Two free-running wheels of a pool cleaner share this fixed axle. All positions are from its middle, the same on both sides.

The body holds it in 8.3 mm seats in its side walls, whose outer faces are at 150. A retaining clip to DIN 6799 (for a 6 mm groove, 0.7 thick) sits just outside the wall, and a loose spacer of 8.3 mm bore runs from 151.1 to 162.8. The wheel's two plastic bushes span 163 to 193; pressed in, their bores measure about 8.0. A second clip keeps the wheel on. The hub cover leaves room out to 201.

Worst load: the cleaner stands on the poolside full of water, with 100 N on one wheel, taken at 178. It lives in chlorinated water with sand in it. 20,000 a year.

Chlorinated water and a bending load call for stainless 316 bar, 8 mm thick and 392 mm long, turned at both ends.

From 162 outward the axle is turned down to 7.8. That leaves about 0.2 mm in the bushes, so sand can pass instead of jamming the wheel. The bar stays at 8 mm through the seats and most of the spacer.

Each end has two grooves, 6 mm in diameter and 0.8 wide. The inner one, from 150.3 to 151.1, puts a clip right outside the wall, so the pair stops the axle from sliding sideways. The outer one starts at 193.3, which is 0.3 mm outside the wheel. With 0.2 mm between wheel and spacer, and 0.1 mm of slack for each of the two clips in its groove, the wheel has up to 0.7 mm of play.

The inner groove is the weakest section: 100 N × 27.7 mm over 21.2 mm³ gives 131 MPa, below the roughly 200 MPa at which soft 316 yields. The ends are chamfered 0.5 mm to lead the bushes on.

The model, in OpenSCAD:

```openscad
// Front axle.

$fn = 96;

FRONT_TRACK = 163;
AXLE_D = 8;
AXLE_END = 33;
HUB_W = 30;
SPACER_L = 11.7;
// an axle is turned down under the wheel, whose bushes close as they are pressed in and must pass sand
WHEEL_SEAT_D = 7.8;
WHEEL_SEAT_IN = 1;
CLIP_D = 6;
CLIP_GROOVE = 0.8;

// The inner faces of the two clips at an axle's end.
function clip_places(track) =
    [track - 0.2 - SPACER_L - CLIP_GROOVE, track + HUB_W + 0.3];

// The outline [r, distance from the middle] of a wheel's seat, from the axle's end to the bar.
function axle_end(track) =
    let (r = WHEEL_SEAT_D / 2, end = track + AXLE_END, shoulder = track - WHEEL_SEAT_IN)
    [[r - 0.5, end], [r, end - 0.5], [r, shoulder], [AXLE_D / 2, shoulder - 0.5]];

module axle(track) {
    half = concat([[0, track + AXLE_END]], axle_end(track));
    other_half = [for (i = [len(half) - 1 : -1 : 0]) [half[i][0], -half[i][1]]];

    rotate_extrude()
        difference() {
            polygon(concat(half, other_half));
            for (z = clip_places(track), s = [0, 1])
                mirror([0, s])
                    translate([CLIP_D / 2, z])
                        square([AXLE_D - CLIP_D / 2, CLIP_GROOVE]);
        }
}

axle(FRONT_TRACK);
```
